A robot's forearm leaves its elbow joint at a right angle, and this part makes the turn, with the wires inside. Take the point where the two axes cross as datum. On the first axis, at 66 mm, lies the joint's output flange: a 76 mm pilot 3 mm long, twelve M4 screws on a 101 mm circle, the first 15° counterclockwise from the tube's direction as seen from the joint, reaching 7 mm in, and a 4 mm pin 10° past that screw; the joint is 116 mm across, and its PTFE seal slides on the part's face, between 110.5 and 113.6 mm across. A small notch in the part's rim, opposite the tube, marks the joint's zero. On the second axis, also at 66 mm, a tube begins, 77 mm outside, bored to 71 mm for 26 mm, with a hole for a 4 mm pin 15 mm from its end on the side that faces the joint. The part carries 47 N m steadily and 330 in an emergency stop. 1,500 are needed a year.

The skin runs smoothly from the joint's 116 mm to the tube's 77 mm, so no edge meets a hand or a step raises stress. Inside, the room is wider than the 76 mm opening at one end and the 63 mm one at the other, and it bends between them. Only a core that breaks up can leave it: gravity die casting round sand, in A356, heat-treated.

Walls are 4 to 4.5 mm round the bend, about 3.5 mm in its crook, and thicken to 7 mm at the tube's end. Behind the joint's face a 12 mm plate holds the M4 threads, about 8 mm deep.

A spigot 70.88 mm across and 25 mm long enters the tube and leaves 0.06 mm for epoxy. With its 64 mm bore, a stop gives 330,000 / 11,700 = 28 MPa. Both ends are milled, their rims broken by 0.3 mm, and stay bare for the seal and the epoxy; the rest of the outside is painted.

The model, in FreeCAD:

```python
"""Elbow."""

import FreeCAD as App
import Part
from FreeCAD import Vector
from math import cos, pi, radians, sin, tan


class LARGE:
    d, reach = 116, 66
    m, n, pcd, pilot, dowel, rim, mount_screw = 4, 12, 101, 76, 4, 7, 14


class SMALL:
    d = 77


PLATE = 12  # the cast plate behind each mounting face
MARK = (2, 2.5, 0.6)  # zero marks: width, length, depth
LEAD_IN = 0.5
EDGE_BREAK = 0.3  # on the rims of the castings' milled faces
BOND = 0.06  # the epoxy's gap round the spigot, on its radius
DOWEL_LENGTH, DOWEL_OUT = 8, 3
PIN_TIGHT = 0.02
PIN_PLAY = 0.1
CROSS_PIN = 4
CROSS_PIN_AT = 15
PITCH = {4: 0.7}
DRILL_POINT = 140
SPIGOT = 25
FORE_SEAT = 71
ELBOW_REACH = LARGE.reach
ELBOW_ROWS = [  # each section: (x, z) on the outside of the bend, (x, z) in its crook, width, wall
    ((-58, 66), (58, 66), 116, None), ((-58, 54), (57, 54), 115, 4.5), ((-55, 36), (55.5, 48), 112, 4), ((-47, 14), (54, 44), 105, 4),
    ((-31, -7), (53.5, 41), 97, 4), ((-10, -24), (55, 39.5), 89, 4), ((15, -34), (58, 38.7), 82, 4), ((42, -38), (62, 38.5), 78, 4.5),
    ((66, -38.5), (66, 38.5), 77, 7)]
Y, Z = Vector(0, 1, 0), Vector(0, 0, 1)


def ring_of(count, pcd, z, start=0):
    """Places on a bolt circle; each one's z points out of the face."""
    return [App.Placement(Vector(), App.Rotation(Z, start + 360 / count * k))
            * App.Placement(Vector(pcd / 2, 0, z), App.Rotation()) for k in range(count)]


def revolved(corners):
    """An outline of (r, z) points, turned round the z axis."""
    points = [Vector(r, 0, z) for r, z in corners]
    return Part.Face(Part.makePolygon(points + points[:1])).revolve(Vector(), Z, 360)


def placed(shape, place):
    return shape.transformed(place.toMatrix())


def blind_hole(d, depth, pilot_d, pilot_depth):
    """A threaded or reamed hole, with the drilled hole that goes before it."""
    r = pilot_d / 2
    return revolved([(0, 0), (d / 2, 0), (d / 2, -depth), (r, -depth), (r, -pilot_depth),
                     (0, -pilot_depth - r / tan(radians(DRILL_POINT / 2)))])


def mount_holes(j, at):
    """The face that carries a joint or a link: a ring of threads and a dowel hole."""
    pitch = PITCH[j.m]
    thread = j.mount_screw - j.rim + 1.6 * pitch
    tapped = blind_hole(j.m, thread, round(j.m - pitch + 0.01, 1), thread + 1.6 * pitch)
    d, depth = j.dowel - PIN_TIGHT, DOWEL_LENGTH - DOWEL_OUT
    reamed = blind_hole(d, depth, round(d - 0.2, 1), depth + 0.6)
    dowel_place = ring_of(1, j.pcd, 0, 120 / j.n)[0]
    return [placed(tapped, at * p) for p in ring_of(j.n, j.pcd, 0)] + [placed(reamed, at * dowel_place)]


def zero_mark(d, z, start):
    width, length, depth = MARK
    mark = Part.makeCylinder(width / 2, length, Vector(0, 0, -length))
    return placed(mark, ring_of(1, d + width - 2 * depth, z, start)[0])


def pilot_bore(j):
    r = j.pilot / 2
    return revolved([(0, 0), (r + LEAD_IN, 0), (r, -LEAD_IN), (r, -PLATE), (0, -PLATE)])


def edge_break(r):
    """What is taken off the rim of a round face; z points out of it."""
    return revolved([(r - EDGE_BREAK - 1, 1), (r + 0.5, 1), (r + 0.5, -EDGE_BREAK - 0.5)])


ELBOW_MOUNT = App.Placement(Vector(0, 0, ELBOW_REACH), App.Rotation(Z, 180 / LARGE.n))
ELBOW_END = App.Placement(Vector(ELBOW_REACH, 0, 0), App.Rotation(Y, 90) * App.Rotation(Z, 180))
ELBOW_BORE = SMALL.d - 2 * ELBOW_ROWS[-1][3]


def elbow_body(hollow=False):
    """The elbow's skin, or the room inside it."""
    sections = []
    for (x0, z0), (x1, z1), width, wall in ELBOW_ROWS[int(hollow):]:
        outer, crook, inset = Vector(x0, 0, z0), Vector(x1, 0, z1), wall if hollow else 0
        across = crook - outer
        centre = (outer + crook) * 0.5
        a, b = across.Length / 2 - inset, width / 2 - inset
        across.normalize()
        points = [centre + across * (a * cos(k * pi / 12)) + Y * (b * sin(k * pi / 12)) for k in range(24)]
        curve = Part.BSplineCurve()
        curve.interpolate(Points=points, PeriodicFlag=True, Parameters=[float(k) for k in range(25)])
        sections.append(Part.Wire([curve.toShape()]))
    return Part.makeLoft(sections, True, False, False, 8)


def elbow_holes():
    cross_pin = Part.makeCylinder((CROSS_PIN + PIN_PLAY) / 2, 5, Vector(ELBOW_REACH + CROSS_PIN_AT, 0, FORE_SEAT / 2 - 5))
    return mount_holes(LARGE, ELBOW_MOUNT) + [zero_mark(LARGE.d, ELBOW_REACH, 180), cross_pin]


bore, spigot = ELBOW_BORE / 2 + 0.5, (FORE_SEAT - 2 * BOND) / 2
elbow = elbow_body().cut(elbow_body(hollow=True))
sleeve = revolved([(bore, 0), (spigot, 0), (spigot, SPIGOT - 1), (spigot - 1, SPIGOT), (bore, SPIGOT)])
elbow = elbow.fuse(placed(sleeve, ELBOW_END))
elbow = elbow.cut(placed(pilot_bore(LARGE), ELBOW_MOUNT))
elbow = elbow.cut([placed(edge_break(LARGE.d / 2), ELBOW_MOUNT), placed(edge_break(SMALL.d / 2), ELBOW_END)])
elbow = elbow.cut(elbow_holes())

result = elbow
Part.show(result)
```
